Job: take the belt drive of a desktop robot's base and pass its torque up to the turret. Heights are from the shoulder on the shaft where this part sits.

- Shaft: 20.04 diameter, from 0 to 12; a permanent joint.
- Belt: 2 mm pitch (2GT), 6 wide, from −5.3 to 0.7. The motor's pulley has 20 teeth and two flanges; the ratio is 6:1.
- Turret floor: rests at 12, with four M3 clearance holes at (±8.5, ±13).
- Shell: the part comes up through a 53 hole between 4 and 6.
- Bearing pedestal: 39 diameter, rising to −1.
- A 5 mm steel pin at radius 33, 25° from the X axis, hangs down to −11.5. It works the home switch and the end stop.

Torque is 1.3 N m running and 1.7 N m at peak, both ways. Indoor use, 400 a year.

Six to one from 20 teeth makes 120 teeth, a pitch diameter of 76.4. At 1.7 N m the belt pulls only 1.7 / 0.0382 = 45 N, so anodised 6061-T6 is enough. Hub and bore are turned in one chucking, so they run true to each other; grooves and holes follow on the mill.

The toothed rim is 7.5 wide and has no flanges, since the motor's pulley guides the belt. A 52 hub passes the shell with 0.5 all round and ends at 12, where four M3 threads take the turret. Torque goes straight from rim to floor through them.

The bore is 20.00, a press fit on the shaft. Below it a 41 recess, 6 deep, drops over the pedestal, which brings the belt down beside the pedestal's top. The pin's hole is 4.98 for a press fit. Eleven 7 mm holes lighten the disc on the remaining places.

The model, in build123d:

```python
"""Base pulley. Z counts from the underside of the robot's foot: the shaft's shoulder, zero in the brief, is at 54.5 (HUB_SEAT)."""

import math
from collections import namedtuple
from functools import cache
from build123d import *

Belt = namedtuple("Belt", "pitch cord back depth bottom mouth")
GT2 = Belt(2, 0.254, 0.63, 0.76, 1.1, 2)


def polar(r, degrees, about=(0, 0)):
    return about[0] + r * math.cos(math.radians(degrees)), about[1] + r * math.sin(math.radians(degrees))


def pitch_r(teeth, kind=GT2):
    return teeth * kind.pitch / (2 * math.pi)


def tip_r(teeth, kind=GT2):
    return pitch_r(teeth, kind) - kind.cord


def tight(pin):
    return pin - PIN_PRESS


LEAD = 0.3  # lead-in at the pin's hole
B6804 = (20, 32, 7)
PIN_PRESS = 0.02
STOP_D = 5
BASE_TEETH = 120
BASE_PULLEY_Z, BASE_PULLEY_W, HUB_D, HUB_TOP, HUB_RECESS, HUB_SEAT = 48.5, 7.5, 52, 66.5, 41, 54.5
DOG_R = 33
DOG_WAY = 25
DOG = polar(DOG_R, DOG_WAY)
BASE_WINDOWS, BASE_WINDOW_D = [polar(31.3, DOG_WAY + 30 * k) for k in range(1, 12)], 7
HUB_SCREWS = [(i * 8.5, j * 13) for i in (-1, 1) for j in (-1, 1)]


def top(z):
    return Plane.XY.offset(z)


def slab(sketch, z0, z1, mode=Mode.ADD, plane=Plane.XY):
    extrude(plane.offset(z0) * sketch, amount=z1 - z0, dir=plane.z_dir, mode=mode)


def turned(*profile):
    """A profile of (radius, z) turned about Z."""
    with BuildPart() as part:
        with BuildSketch(Plane.XZ):
            Polygon(*profile, align=None)
        revolve(axis=Axis.Z)
    return part.part


def holes(plane, points, d, depth, lead=0.0, way=-1, pilot=None):
    """Holes from a plane, down or (way=1) up, with a chamfered mouth; pilot: (diameter, depth) of the drilling that runs on."""
    profile = [(0, 0), (d / 2 + lead, 0), *([(d / 2, lead)] if lead else []), (d / 2, depth)]
    if pilot:
        profile += [(pilot[0] / 2, depth), (pilot[0] / 2, pilot[1]), (0, pilot[1] + pilot[0] / 2 * math.tan(math.radians(20)))]
    else:
        profile += [(0, depth)]
    cutter = turned(*((r, way * z) for r, z in profile))
    with Locations(*(plane.location * Pos(*p) for p in points)):
        add(cutter, mode=Mode.SUBTRACT)


def disc(d, at=(0, 0)):
    with BuildSketch() as sketch:
        with Locations(at):
            Circle(d / 2)
    return sketch.sketch


def groove_circles(teeth, kind):
    """Distance from the axis and diameter of a groove's round bottom, and of the arc that flares its mouth."""
    tip = tip_r(teeth, kind)
    return (tip - kind.depth + kind.bottom / 2, kind.bottom), (tip + 0.32 * kind.mouth, kind.mouth)


@cache
def belt_teeth(teeth, kind=GT2):
    with BuildSketch() as sketch:
        Circle(tip_r(teeth, kind))
        for r, d in groove_circles(teeth, kind):
            with PolarLocations(r, teeth):
                Circle(d / 2, mode=Mode.SUBTRACT)
    return sketch.sketch


with BuildPart() as part:
    slab(belt_teeth(BASE_TEETH), BASE_PULLEY_Z, BASE_PULLEY_Z + BASE_PULLEY_W)
    slab(disc(HUB_D), BASE_PULLEY_Z, HUB_TOP)
    holes(top(BASE_PULLEY_Z), [(0, 0)], HUB_RECESS, HUB_SEAT - BASE_PULLEY_Z, way=1)
    holes(top(HUB_SEAT), [(0, 0)], B6804[0], HUB_TOP - HUB_SEAT, 0.5, 1)
    holes(top(HUB_TOP), HUB_SCREWS, 3, HUB_TOP - HUB_SEAT)  # M3
    holes(top(BASE_PULLEY_Z), BASE_WINDOWS, BASE_WINDOW_D, BASE_PULLEY_W, way=1)
    holes(top(BASE_PULLEY_Z), [DOG], tight(STOP_D), BASE_PULLEY_W, LEAD, 1)

result = part.part
```
